A drone's arms plug into its body by hand. This is the arm's end of the joint; 360 a year.

Datum: the socket's face, x outward along the arm, mm.
- Socket: 52.5 bore, free to x = -32, with an O-ring of 52 bore at -11.5 that seals on this part. A slot 3.1 wide at one side of the bore, open at the face and ending at -9.8, fixes the arm's rotation by a 3 mm pin.
- A screwed collar pulls the joint shut. Its lip has a 53.8 bore and bears at x = 2.5; its M60 × 1.5 thread, which has to pass over this part, leaves about 58.3 free.
- Arm tube: 50 outside, 48.4 inside, from x = 5, bonded; four M3 screws at x = 27, on the diagonals.
- Connector disc: 50.2 across, enters from the socket end and stops at x = -13. A lug on it reaches past x = -8, inside a 49.4 bore, and the same 3 mm pin holds it.
- Load: 120 N across the arm at x = 417. Wires pass through.

All interfaces are round and share one axis, so the part is turned from thick 6061-T6 tube.

The nose is 52.45 mm across, 0.05 mm under the bore, and enters by 28 mm to guide the arm straight. A flange, 57.5 mm across and 2.5 mm thick, seats on the socket's face, and the collar's lip bears on its back. A 53.5 mm neck centres the lip.

Behind it, a plug of 48.2 mm goes 25 mm into the arm tube with 0.1 mm of glue all round. The load there is 120 × 412 = 49 N m, which gives 1.1 MPa in the glue and about 32 MPa in the plug's 0.9 mm wall.

That wall is too thin for threads, so the last 6 mm of the bore narrows to 41.4 mm and gives the four screws 3.4 mm. Inside the nose, a step at -13 stops the connector disc. The pin is pressed in at -8, where it fixes the arm's rotation and holds the disc.

The model, in build123d:

```python
"""Spigot."""

import math
from build123d import *

GLUE = 0.2  # on the diameter of a bonded sleeve
DOWEL_D = 3
DOWEL_TIGHT = DOWEL_D - 0.03
TUBE_WALL = 0.8
ARM_D = 50
COLLAR_END = 5
SPIGOT_D, SPIGOT_FIT, SPIGOT_MOUTH, SPIGOT_THROAT, SPIGOT_BORE = 52.5, 0.05, 50.4, 49.4, 46.4
NOSE_START, FLANGE_D, FLANGE_T, NECK_D, SPIGOT_END = -28, 57.5, 2.5, 53.5, 30
SPIGOT_RIM, SPIGOT_RIM_BORE = 24, 41.4
KEY_X = -8
PLUG_SEAT = -13
ARM_SCREW_X = 27
SCREW_ANGLES = (45, 135, 225, 315)
sin = lambda degrees: math.sin(math.radians(degrees))
cos = lambda degrees: math.cos(math.radians(degrees))


def radial(x, angle, radius):
    """The plane on a tube along x, at that angle from its top, looking outward."""
    way = Vector(0, -sin(angle), cos(angle))
    return Plane(Vector(x, 0, 0) + way * radius, x_dir=(1, 0, 0), z_dir=way)


def turned(profile, axis=Axis.Z):
    """A body of revolution from (radius, place along the axis) points, about z or x."""
    with BuildPart(mode=Mode.PRIVATE) as body:
        with BuildSketch(Plane.XZ if axis == Axis.Z else Plane.XY):
            Polygon(*[p if axis == Axis.Z else p[::-1] for p in profile], align=None)
        revolve(axis=axis)
    return body.part


PLUG_D = ARM_D - 2 * TUBE_WALL - GLUE
NOSE_R = (SPIGOT_D - SPIGOT_FIT) / 2
SPIGOT_NOSE = [(NOSE_R - 0.5, NOSE_START), (NOSE_R, NOSE_START + 1.5), (NOSE_R, 0), (FLANGE_D / 2, 0)]
SPIGOT_TAIL = [(FLANGE_D / 2, FLANGE_T), (NECK_D / 2, FLANGE_T), (NECK_D / 2, COLLAR_END - 0.5), (NECK_D / 2 - 0.5, COLLAR_END), (PLUG_D / 2, COLLAR_END),
               (PLUG_D / 2, SPIGOT_END - 0.5), (PLUG_D / 2 - 0.5, SPIGOT_END)]
SPIGOT_INSIDE = [(SPIGOT_MOUTH / 2, NOSE_START), (SPIGOT_MOUTH / 2, PLUG_SEAT), (SPIGOT_THROAT / 2, PLUG_SEAT), (SPIGOT_THROAT / 2, 0), (SPIGOT_BORE / 2, FLANGE_T),
                 (SPIGOT_BORE / 2, SPIGOT_RIM), (SPIGOT_RIM_BORE / 2, SPIGOT_RIM), (SPIGOT_RIM_BORE / 2, SPIGOT_END)]

body = turned(SPIGOT_NOSE + SPIGOT_TAIL + SPIGOT_INSIDE[::-1], Axis.X)
with BuildPart() as spigot:
    add(body)
    with Locations(radial(KEY_X, 0, NOSE_R)):
        Cylinder(DOWEL_TIGHT / 2, 10, mode=Mode.SUBTRACT)
    with Locations(*[radial(ARM_SCREW_X, a, PLUG_D / 2) for a in SCREW_ANGLES]):
        Cylinder(3 / 2, 12, mode=Mode.SUBTRACT)

result = spigot.part
```
